The upper end of a small upright ball screw needs a bearing housing, fixed to a vertical plate.

- Datum: screw axis; heights from the housing's underside; y toward the plate.
- Plate: face at y 28 mm; a keyway up to 2 mm deep may be cut in it.
- Sheet cover in front: inside at y −23.5, held by M4 screws at x ±21.
- Bearings: a pair, each 22 × 7 mm, clamped from above by a ring with M3 screws on a 30 mm circle.
- The carriage's wings, guide blocks and screw heads rise past the housing on both sides, outside x ±18.5 and behind y 7.
- Two bumpers with M4 studs, 6 mm long, hang below at x ±30, y −10.
- Loads: 520 N of screw thrust; about 2.3 kN upward through the bumpers in an overrun.
- Dry hall; 200 a year.

The guide blocks must rise past the housing, so it has a T-shaped plan. The front bar is 76 mm wide and ends at y 2, 5 mm clear of the screw heads. Only a foot 35 mm wide reaches back to the plate, 1 mm inside the passing parts on each side.

The foot stands 2 mm deep in a keyway, so upward loads go into the keyway's edge and not into the screws. The overrun acts 40 mm from the plate and makes 92 N m. Two M5 screws at half height hold it on a 10 mm lever, at about 4.6 kN each. That is high but within an M5, and it happens only in an overrun.

The block is 20 mm high. The bearing seat is bored 16 mm deep from above and leaves a 4 mm shoulder under the pair. I mill it from 6061-T6 plate and anodise it.

CAD program (CadQuery, mm):

```python
"""Z top block. Its narrow foot lets the upper guide blocks pass. Origin on the screw's axis, in the underside"""

import math
import cadquery as cq


def pair(half, middle=0):
    return middle - half, middle + half


def polar(radius, angle):
    return radius * math.cos(math.radians(angle)), radius * math.sin(math.radians(angle))


def circle_of(diameter, angles=(45, 135, 225, 315)):
    return [polar(diameter / 2, angle) for angle in angles]


PITCH = {3: 0.5, 4: 0.7, 5: 0.8}
TAP_DRILL = {3: 2.5, 4: 3.3, 5: 4.2}
LEAD_IN = 0.5
BUMPER = dict(stud=4, stud_l=6)
Z = dict(screw_y=-38)
Z_CASE = dict(front=-63, screw_x=21)
Z_PLATE = dict(t=10, key=2)
Z_TOP = dict(z=(315, 335), half=38, foot=17.5, back=2, r=7, bolt_x=10, bumper=(30, -10))
Z_THRUST = dict(d=22, shoulder=4, circle=30)  # 708 pair, RN08 nut
SHEET_T = 1.5


def tapped(body, plane, origin, points, size, depth):
    """Blind threads, drilled three pitches deeper."""
    face = cq.Workplane(plane, origin=origin)
    body = body.copyWorkplane(face).pushPoints(points).hole(size, depth)
    return body.copyWorkplane(face).pushPoints(points).hole(TAP_DRILL[size], depth + 3 * PITCH[size])


Z_SEAT_Y = Z_PLATE["key"] - Z_PLATE["t"]
Z_BLOCK_Y = (Z_CASE["front"] + SHEET_T - Z["screw_y"], Z_SEAT_Y - Z["screw_y"])

b, t, (front, back) = Z_TOP, Z_TOP["z"][1] - Z_TOP["z"][0], Z_BLOCK_Y
half, foot, step = b["half"], b["foot"], b["back"]

part = (
    cq.Workplane("XY")
    .polyline([
        (-half, front), (half, front), (half, step), (foot, step),
        (foot, back), (-foot, back), (-foot, step), (-half, step),
    ])
    .close()
    .extrude(t)
)
part = part.edges("|Z").edges(">X or <X").fillet(2)
part = (
    part.edges("|Z")
    .edges(cq.selectors.BoxSelector((-foot - 1, step - 1, -1), (foot + 1, step + 1, t + 1)))
    .fillet(b["r"])
)

# A bored H7 seat with its lead-in.
top = cq.Workplane("XY", origin=(0, 0, t))
part = part.copyWorkplane(top).hole(Z_THRUST["d"] - 4)
part = part.copyWorkplane(top).hole(Z_THRUST["d"], t - Z_THRUST["shoulder"])
part = part.faces(">Z").edges("%CIRCLE").edges(cq.selectors.RadiusNthSelector(-1)).chamfer(LEAD_IN)

part = tapped(part, "XY", (0, 0, t), circle_of(Z_THRUST["circle"]), 3, 8)
bumper_x, bumper_y = b["bumper"]
part = tapped(part, "YX", (0, 0, 0), [(bumper_y, x) for x in pair(bumper_x)], BUMPER["stud"], BUMPER["stud_l"] + 1.5)
part = tapped(part, "ZX", (0, back, t / 2), [(0, x) for x in pair(b["bolt_x"])], 5, 10)
part = tapped(part, "XZ", (0, front, t / 2), [(x, 0) for x in pair(Z_CASE["screw_x"])], 4, 9)

result = part
```
